- Job: stop the sliding gate of a vacuum valve in line with the bore, so that its carriage can run on and press it down onto the seat.
- Datum: the bore's axis. The flat inside of the case's end wall, 304 stainless, is 39.9 mm from it. The gate's nose must stop at 37.4 mm.
- Nose: 304 stainless, silvered, 12 mm wide, with a convex face of 37.4 mm radius. It reaches 3.7 mm above the case's middle plane on arrival and 1.9 mm above it when pressed down. It extends at least 4 mm below that plane throughout.
- The gate may wander 0.2 mm to either side.
- Room: the case is 19.3 mm high inside.
- Load: about 200 N toward the end wall, while the nose slides 1.8 mm down the stop.
- Ultra-high vacuum, no lubricant, bakeout at 200 °C. The case is furnace brazed.
- 500 a year.

The two given distances leave 2.5 mm between end wall and nose, so that is the thickness. A flat pad of 304, laser cut, matches the case and can be brazed in the same furnace run. There is no screw hole to trap gas. Bare 304 would gall on bare 304 here, so the pad relies on the nose's silver.

The pad is 24 mm wide and 8 mm high. The width leaves 6 mm beyond each edge of the nose, far more than its 0.2 mm of wander. The height, centred on the middle plane, reaches 4 mm up and so covers the nose's top edge at 3.7 mm on arrival.

The load presses the pad against the wall, so the braze only has to hold it in place and resist the drag of the sliding nose. Over 24 x 8 = 192 mm², even the full 200 N would be about 1 MPa of shear. The corners are rounded by 1 mm.

CAD program (OpenSCAD, mm):

```openscad
// Gate stop. z = 0 is the face brazed to the end wall, 39.9 mm from the bore's axis;
// z points toward that axis, y runs parallel to it, and y = 0 is the case's middle plane.

$fn = 96;

stop_l = 24;
stop_w = 8;
stop_t = 2.5;
stop_r = 1;

module rounded(length, width, r) {
    offset(r = r)
        square([length - 2 * r, width - 2 * r], center = true);
}

linear_extrude(height = stop_t)
    rounded(stop_l, stop_w, stop_r);
```
